The lifting deck of a transport vehicle stands on the nut of a ball screw through this spacer, which carries 5.5 kN downward and rises and falls with the deck; 200 are needed a year. From the upper face of the nut's flange, the nut's 40 mm body reaches 41 mm up into the spacer, and the deck's rubber pad, 69 mm across, lies 156 mm up; at each end four M6 screws sit on a 51 mm circle. When the deck is lowered, the upper end of the screw, with a 38 mm stop washer on it, travels up inside.

A hollow column is needed, since the screw's end and its 38 mm washer have to pass inside. I bore it 40.1 mm right through. That clears the washer by 1 mm a side, and the same bore centres the tube on the nut's 40 mm body, so one cut does both.

The outside follows from the M6 threads on their 51 mm circle. At 65 mm there are 4 mm of steel outside each thread and about 2.5 mm inside. The load hardly matters: 5,500 N on some 1,900 mm² is about 3 MPa.

It is turned from thick-walled S235 tube, which saves drilling out a solid bar, and faced to 156 mm. Both ends are tapped M6, 14 mm deep, on the same circle, so it can go in either way up.

CAD program (build123d, mm):

```python
"""Nut tube."""

from math import sqrt
from build123d import *

TUBE_H = 60
PLATE = 8
DECK_TOP = 640
HOOD_T = 2
BEAM_TOP = DECK_TOP - HOOD_T
BEAM_Z = BEAM_TOP - TUBE_H
DECK_Z = BEAM_Z - PLATE                      # underside of the deck plate, which lies on the rubber pad
NUT_Z = 400
NUT_CIRCLE = 51
NUT_TUBE_D, NUT_PAD_T = 65, 4                # the deck lies on the nut's tube through a rubber pad
PITCH = {3: 0.5, 4: 0.7, 5: 0.8, 6: 1, 8: 1.25, 10: 1.5, 12: 1}    # coarse, except M12 x 1
UP = (0, 0, 1)
DOWN = (0, 0, -1)
SIDES = (1, -1)
CUT = Mode.SUBTRACT


def at(x, y, z, way=UP):
    """A place whose z axis points along way; on an upright face its y axis points up."""
    return Location(Plane((x, y, z), x_dir=(1, 0, 0) if way[2] else (-way[1], way[0], 0), z_dir=way))


def circle_of(diameter, centre=(0, 0)):
    """Four holes on a bolt circle, at 45 degrees."""
    a = diameter / 2 / sqrt(2)
    return [(centre[0] + i * a, centre[1] + j * a) for i in SIDES for j in SIDES]


def tapped(start, way, d, depth):
    """A blind tapped hole: the thread, three pitches of core hole and the drill's point."""
    core, deep = round(d - PITCH[d] + 0.01, 1), depth + 3 * PITCH[d]
    with BuildSketch(Plane.XZ) as section:
        Polygon((0, 0), (d / 2, 0), (d / 2, depth), (core / 2, depth), (core / 2, deep), (0, deep + 0.3 * core), align=None)
    add(at(*start, way) * revolve(section.sketch, Axis.Z, mode=Mode.PRIVATE), mode=CUT)


def turned(*profile):
    """Revolves (diameter, z) corners about z; a third number chamfers that corner."""
    corners, points = [Vector(p[0] / 2, p[1]) for p in profile], []
    for k, (p, here) in enumerate(zip(profile, corners)):
        beside = (corners[k - 1], corners[(k + 1) % len(corners)])
        points += [here + (other - here).normalized() * p[2] for other in beside] if len(p) > 2 else [here]
    with BuildSketch(Plane.XZ) as section:
        Polygon(*points, align=None)
    revolve(section.sketch, Axis.Z)


def ring(outside, inside, z0, z1, edge=0.3):
    turned((inside, z0, edge), (outside, z0, edge), (outside, z1, edge), (inside, z1, edge))


length = DECK_Z - NUT_PAD_T - NUT_Z - 10
with BuildPart() as p:
    ring(NUT_TUBE_D, 40.1, 0, length, 0.5)
    for x, y in circle_of(NUT_CIRCLE):
        tapped((x, y, 0), UP, 6, 14)
        tapped((x, y, length), DOWN, 6, 14)

result = p.part
```
